- Fixed half of the roll joint between a mower's front body and the arm by which it is carried.
- Datum: the middle of the roll axis; x to the rear, z up.
- Pin: shoulder 16 x 60 mm, along x. The arm's hub on it is 47 long over its bushes.
- Front body: flat seat at z -27. M5 screws come up at x -34 and 1, y ±81, and reach 7 mm above the seat.
- A cable socket at x -9, y -48, 22 across, rises through the seat.
- The arm has wings out to y ±31, undersides at z -5. It rolls freely, must meet rubber buffers (12 across, 10 high, M4 stud) at y ±24, and stop hard at 10°.
- Carrying load, jolt included: 200 N, 190 ahead of the datum.
- Room: x -46 to 40, y ±92.
- Outdoors, wet; 8,000 a year.

The carrying load makes 38 N m, which the pin passes on as a pair of forces. I set one ear at each end of the hub, 54 mm apart between their middles, so the worse one takes 38 / 0.054 plus half the weight, about 800 N. Beside the hole an ear has 15 x 5.8 mm of section, both sides together: 9 MPa.

The base takes far more. Only the screws at y ±81 hold it down, so the front ear's pull bends ear and base between them. At y 48 the socket's hole leaves a strip of 19.5 x 5 mm with 6.2 x 4.2 mm of ear on it, a section modulus of about 118 mm³. If the front screws take all of the pull, 400 N x 33 mm make 13.2 N m there, about 110 MPa. A380 yields at about 160 MPa, so it holds, but nothing there may be thinned.

Base, ears, bosses and stops in one piece suit die casting in A380. Sharp inside corners where they meet the base would invite cracks and wear the die, so all of these have a radius of 1 mm. Much more wouldn't fit: the front screws' bosses stand 1.4 mm from the base's edge. Both ears are drilled and reamed in line, so the pin does not bind. Powder coating keeps the wet off, with the holes masked.

The base is 5 mm thick. Its screw bosses rise to 11 mm, so that the M5 threads hold over the screws' full 7 mm. The ears widen toward the base, which braces them sideways.

The buffers stand on low bosses. Four hard stops beside them end 1 mm below the buffers' tops, so the rubber is squeezed before metal meets at 10°. A 25 mm hole clears the socket; its twin on the other side stays empty.

CAD program (CadQuery, mm):

```python
"""Roll bracket. x to the rear, y to the right, z up; the brief's datum, the middle of the roll axis, lies here at x -309, y 0, z 195."""

import math
import cadquery as cq

ROLL_Z, ROLL_LIMIT = 195, 10
WALL = 3
FRONT_TUB = dict(rim=165, bolts=[(-343, 81), (-308, 81)])
LOOM_SOCKET = (-318, -48)
ROLL_X, ROLL_PIN, ROLL_HUB, ROLL_EAR = -309, 16, 45, 6.15
ROLL_BUFFER_Y, ROLL_WING = 24, 5
HARD_STOP = 9  # over the buffers' seats; the arm's wing squeezes a buffer and meets the hard stops at the end of its range


def slope(angle):
    return math.tan(math.radians(angle))


def both(half):
    """An outline from its right half."""
    return [*half, *[(x, -y) for x, y in reversed(half)]]


def facing(half):
    """An end view (y, z) from its right half."""
    return [*half, *[(-y, z) for y, z in reversed(half)]]


def paired(spots):
    """Each spot and its mirror image on the left."""
    return [(x, side * y) for x, y in spots for side in (1, -1)]


def pegs(spots, d, z0, z1, draft):
    """Rounds of diameter d at z0 that narrow toward z1."""
    height = abs(z1 - z0)
    cone = cq.Solid.makeCone(
        d / 2, d / 2 - height * slope(draft), height,
        cq.Vector(0, 0, 0), cq.Vector(0, 0, math.copysign(1, z1 - z0)),
    )
    return cq.Workplane("XY", origin=(0, 0, z0)).pushPoints(spots).eachpoint(lambda loc: cone.moved(loc))


BRACKET_Z = FRONT_TUB["rim"] + WALL
BUFFER_SEAT = round(ROLL_Z - ROLL_WING / math.cos(math.radians(ROLL_LIMIT)) - (ROLL_BUFFER_Y + 6) * slope(ROLL_LIMIT) - HARD_STOP, 1)
EAR_GAP = ROLL_HUB / 2 + 1.35


def bracket_casting():
    top, bolts = BRACKET_Z + 5, paired(FRONT_TUB["bolts"])
    buffers = paired([(ROLL_X, ROLL_BUFFER_Y)])
    stops = paired([(ROLL_X + x, ROLL_BUFFER_Y + 2) for x in (-14, 14)])

    plan = both([(-350, 89), (-301, 89), (ROLL_X + EAR_GAP + ROLL_EAR + 2, 62)])
    base = (
        cq.Sketch()
        .polygon([*plan, plan[0]])
        .vertices(">Y or <Y").fillet(7)
        .reset()
        .vertices(">X").fillet(10)
        .reset()
    )
    bracket = cq.Workplane("XY", origin=(0, 0, BRACKET_Z)).placeSketch(base).extrude(top - BRACKET_Z, taper=1.5)

    view = facing([(62, BRACKET_Z + 1), (58, top + 3), (17, top + 8), (14, ROLL_Z + 14)])
    ear = (
        cq.Sketch()
        .polygon([*view, view[0]])
        .vertices(">>Y[-2]").fillet(8)
        .reset()
        .vertices(">Y").fillet(13)
        .reset()
    )
    for way in (-1, 1):
        near, far = ROLL_X + way * EAR_GAP, ROLL_X + way * (EAR_GAP + ROLL_EAR)
        side = (
            cq.Workplane("XZ")
            .polyline([(near - way * 0.1, BRACKET_Z), (far + way * 0.15, BRACKET_Z), (far - way * 0.35, 215), (near + way * 0.4, 215)])
            .close()
            .extrude(70, both=True)
        )
        bracket = bracket.union(
            cq.Workplane("YZ", origin=(ROLL_X, 0, 0)).placeSketch(ear).extrude(40, both=True).intersect(side)
        )

    bracket = (
        bracket
        .union(pegs(bolts, 11, top - 1, BRACKET_Z + 11, 2))
        .union(pegs(buffers, 13, top - 1, BUFFER_SEAT, 2))
        .union(pegs(stops, 7.5, top - 1, BUFFER_SEAT + HARD_STOP, 2))  # hard stops, 1 behind the buffers
    )
    floor = bracket.faces("|Z").filter(lambda face: abs(face.Center().z - top) < 0.01)
    feet = [edge for face in floor.vals() for wire in face.innerWires() for edge in wire.Edges()]
    bracket = bracket.newObject(feet).fillet(1)  # where ears, bosses and stops meet the base; done before the holes, whose rims stay sharp
    return bracket.cut(pegs(paired([LOOM_SOCKET]), 25, top, BRACKET_Z, 3))


def make_roll_bracket():
    pin = cq.Workplane("YZ", origin=(ROLL_X, 0, ROLL_Z)).circle(ROLL_PIN / 2).extrude(35, both=True)
    underside = cq.Workplane("XY", origin=(0, 0, BRACKET_Z))
    bolt_holes = underside.pushPoints(paired(FRONT_TUB["bolts"])).circle(5 / 2).extrude(11)
    buffer_holes = underside.pushPoints(paired([(ROLL_X, ROLL_BUFFER_Y)])).circle(4 / 2).extrude(BUFFER_SEAT - BRACKET_Z)
    return bracket_casting().cut(pin).cut(bolt_holes).cut(buffer_holes)


result = make_roll_bracket()
```
